When the end buffer is taken off for service, somebody can push the gantry's carriage off its guide rails, and the balls fall out of the blocks. Design a stop for the open end of a rail.

The rail is 28 mm wide and 26 mm high, with a waist 3 mm deep in each side. The block's inside follows that waist. The rail lies on a flat steel seat, against a shoulder 3 mm high along one side. The seat runs on 40 mm past the rail's end and has an M8 thread, 12 mm deep, on the rail's centreline, 20 mm past that end.

The carriage plate sweeps over at 44 mm above the seat. The load is a push by hand, about 300 N, with the drive off. Each machine has two such ends, so 120 stops a year.

A plain block does this job, because the guide block grips the rail's waist. Straight sides at the full 28 mm width fill that waist, so the block runs against 3 mm of steel on each side.

The same width lays the stop against the seat's shoulder, which keeps it from turning on its single screw. It is 36 mm long. Centred on the thread, it ends 2 mm short of the rail and 2 mm inside the seat's end.

At 25 mm it is 1 mm lower than the rail. An M8 x 35 screw then reaches 10 mm into the seat, and its head ends 33 mm up, 11 mm under the carriage plate. S235 bright bar is sawn to length and drilled 9 mm. The 300 N push is small for an M8 screw.

The part in CadQuery (millimetres):

```python
"""Rail stop."""

import cadquery as cq

CLEAR = {4: 4.5, 5: 5.5, 6: 6.6, 8: 9, 10: 11, 12: 13.5, 16: 17.5, 20: 22}
X_GUIDE = dict(rail=(28, 26), block=(97, 60, 45), under=6, bolts=40, screw=8, deep=10, bore=(14, 12), pitch=80, end=60, length=3440, strip=(40, 12), seats=(-40, 880, 4))
RAIL_STOP_L = 36
RAIL_STOP_H = 25


def make_rail_stop():
    """Keeps the blocks on their rail while the buffer is off."""
    return (
        cq.Workplane("XY")
        .rect(RAIL_STOP_L, X_GUIDE["rail"][0])
        .circle(CLEAR[8] / 2)
        .extrude(RAIL_STOP_H)
    )


result = make_rail_stop()
```
